- Presses a motor brush on the commutator and feeds it current.
- Datum: the motor's axis, at the brush's mid-length. The commutator is 5 mm across.
- The brush is a 2 × 2 mm block on the y axis. Its back lies at y = 4.4 mm, with a peg 1.17 mm across and 0.8 mm long to be soldered.
- The terminal is a flat tag, 2.1 mm wide. Its inner face is at x = 8.9 mm, centred on y = 0, and an eyelet 1.3 mm across stands out of it.
- Along the axis, a ledge lies 1.25 mm behind the datum and a spinning ring 1.9 mm in front.
- Press: about 0.3 N, and nearly constant as the brush wears.
- Current: 2 A for good, 5.5 A briefly.
- 400,000 a year.

It must be a soft spring and a good conductor at once, which points to phosphor bronze strip, blanked and bent on a multi-slide.

The leaf is an L. The end of its short leg, the foot, lies flat on the terminal, and a long arm runs across at y = 4.4 mm, past the brush to x = -1.6 mm. Length makes it soft. At 0.15 mm thick and 2.5 mm wide, the arm alone gives about 3EI/L³ = 0.33 N/mm over 8.9 mm, and the bending of the short leg brings that down to about 0.15 N/mm. It is bent 14° further than the seated shape drawn, which is 2.2 mm at the brush and gives about 0.33 N; the force is to be measured.

The press is not nearly constant over the brush's whole depth of 1.9 mm: 1 mm of wear costs 0.15 N and leaves only 0.18 N. The brush must therefore count as worn out after 0.4 mm, where 0.27 N is left, and the motor's life be rated by that; a longer life needs a softer leaf.

The same strip carries 2 A at 2 / (2.5 × 0.15) = 5.3 A/mm². The width also lets the foot stand on the ledge while it is staked. A 1.3 mm hole takes the eyelet and a 1.2 mm hole the brush's peg. The corner has a 0.8 mm inside radius, over five thicknesses, so the hard strip doesn't crack.

CAD program (build123d, mm):

```python
"""Brush leaf. Bronze leaf round the motor's axis: its foot lies on the terminal at +x, and its arm carries the brush at +y."""

from build123d import *

COMMUTATOR_D = 5
TERMINAL_SPACING = 18.1
TERMINAL_W = 2.1
TERMINAL_T = 0.3
EYELET_D = 1.3
BRUSH_H = 1.9
BRUSH_PEG = 1.2
LEAF_T = 0.15
LEAF_W = 2.5
LEAF_BEND = 0.8
LEAF_TIP = 1.6
LEAF_X = (TERMINAL_SPACING - TERMINAL_T) / 2
LEAF_Y = COMMUTATOR_D / 2 + BRUSH_H

x, y, t = LEAF_X, LEAF_Y, LEAF_T
with BuildPart() as leaf:
    with BuildSketch() as outline:
        Polygon((x - t, -TERMINAL_W / 2), (x, -TERMINAL_W / 2), (x, y + t), (-LEAF_TIP, y + t), (-LEAF_TIP, y), (x - t, y), align=None)
        fillet(outline.vertices().sort_by_distance((x, y + t, 0))[0], LEAF_BEND + t)
        fillet(outline.vertices().sort_by_distance((x - t, y, 0))[0], LEAF_BEND)
    extrude(amount=LEAF_W / 2, both=True)
    with Locations(Plane.XZ.offset(-y)):
        Cylinder(BRUSH_PEG / 2, 4 * t, mode=Mode.SUBTRACT)
    with Locations(Plane.YZ.offset(x)):
        Cylinder(EYELET_D / 2, 4 * t, mode=Mode.SUBTRACT)

result = leaf.part
```
